This plate ties together the back frame of a walking exoskeleton. Two upright bars behind it carry the bending from the hips; the plate holds them parallel and carries the harness and a box with a 0.75 kg battery.

Positions are from the midline and the crossbar's centre height:
- Upright bars, 20 mm wide at most, at ±94 mm: M6 screws at −11, +11, +104 and +234 mm. The upper two also hold a handle behind each bar.
- Box, 156 mm wide: M4 screws at ±30 mm, heights +81 and +279 mm.
- Corset clamp bars, 86 × 16 mm: M4 screws at ±35 mm, heights −66 and +32 mm.
- Shoulder clamp bars, 16 mm high: M4 screws at ±66 and ±94 mm, height +296 mm. Each shoulder strap pulls with up to 203 N.

The plate lies against padding and should be as light as possible. 100 are needed a year.

The upright bars take the bending, so the plate only has to space them and give the screws something to bear on. I cut it from 2 mm 7075-T6 sheet by laser: every feature is a through cut, and no tool has to be paid for.

It is 210 mm wide, which puts the full width of both bars on the plate, and 395 mm high. Below the crossbar it narrows to 104 mm, because only the lower corset bar needs support there.

Four windows take out about 190 g of some 450 g. The largest, 152 × 172 mm, faces the box and leaves a 29 mm strip under each upright bar. The others lie between the rows of corset and box screws, so that both corset bars rest on solid strips at least 31 mm high. All window corners are rounded, by 9 to 25 mm, to keep cracks from starting. Holes are 6.6 mm for M6 and 4.5 mm for M4.

The model, in FreeCAD:

```python
"""Back plate, seen from behind: y is the height over the floor, with the crossbar's centre at FRAME_Z, and z points to the rear."""

import math

import FreeCAD as App
import Part
from FreeCAD import Vector

SIDES = (1, -1)
CLEAR = {2.5: 2.9, 3: 3.4, 4: 4.5, 5: 5.5, 6: 6.6, 8: 9}
BACK_T = 2
BACK_W = 210
BACK_FROM = 905
BACK_TO = 1300
BACK_WINDOWS = [(1171, 152, 172, 25), (1047, 150, 20, 9), (994, 150, 24, 11), (953, 100, 26, 12)]  # height of the middle, width, height, corner
SPINE_X = 94
SPINE_SCREWS = (-11, 11)
FRAME_Z = 991
HANDLE_Z = 1160
HANDLE_SPAN = 130
BOX_SCREWS = [(x, y) for x in (-30, 30) for y in (1072, 1270)]
CORSET_GRIP = 70
CORSET_GRIP_Z = (925, 1023)
SHOULDER_GRIP = 28
SHOULDER_GRIP_Z = 1287


def outline(corners):
    """A flat shape through corners (x, y, radius)."""
    points = [Vector(x, y, 0) for x, y, r in corners]
    arcs = []
    for i, (x, y, r) in enumerate(corners):
        corner = points[i]
        back = (points[i - 1] - corner).normalize()
        ahead = (points[(i + 1) % len(points)] - corner).normalize()
        half_angle = back.getAngle(ahead) / 2
        reach = r / math.tan(half_angle)
        middle = corner + (back + ahead).normalize() * (r / math.sin(half_angle) - r)
        arcs.append((corner + back * reach, middle, corner + ahead * reach))
    edges = []
    for i, (start, middle, end) in enumerate(arcs):
        edges.append(Part.Arc(start, middle, end).toShape())
        edges.append(Part.LineSegment(end, arcs[(i + 1) % len(arcs)][0]).toShape())
    return Part.Face(Part.Wire(edges))


def both_sides(half):
    return outline([(-x, *rest) for x, *rest in half] + half[::-1])


CROSSBAR_SCREWS = [(s * SPINE_X, y) for s in SIDES for y in SPINE_SCREWS]
HANDLE_HOLES = [(s * SPINE_X, HANDLE_Z + k * HANDLE_SPAN / 2) for s in SIDES for k in SIDES]
FRAME_HOLES = [(x, FRAME_Z + y) for x, y in CROSSBAR_SCREWS]
CORSET_HOLES = [(s * CORSET_GRIP / 2, z) for z in CORSET_GRIP_Z for s in SIDES]
INNER_SHOULDER_HOLES, OUTER_SHOULDER_HOLES = ([(s * x, SHOULDER_GRIP_Z) for s in SIDES] for x in (SPINE_X - SHOULDER_GRIP, SPINE_X))
SHOULDER_HOLES = INNER_SHOULDER_HOLES + OUTER_SHOULDER_HOLES

thickness = BACK_T

plate = both_sides([(52, BACK_FROM, 15), (BACK_W / 2, FRAME_Z - 28, 20), (BACK_W / 2, BACK_TO, 20)]).extrude(Vector(0, 0, thickness))

openings = []
for z, width, height, r in BACK_WINDOWS:
    window = both_sides([(width / 2, z - height / 2, r), (width / 2, z + height / 2, r)])
    openings.append(window.extrude(Vector(0, 0, thickness)))
for d, places in ((CLEAR[6], HANDLE_HOLES + FRAME_HOLES), (CLEAR[4], BOX_SCREWS + CORSET_HOLES + SHOULDER_HOLES)):
    for x, y in places:
        openings.append(Part.makeCylinder(d / 2, thickness, Vector(x, y, 0)))

result = plate.cut(openings)
Part.show(result)
```
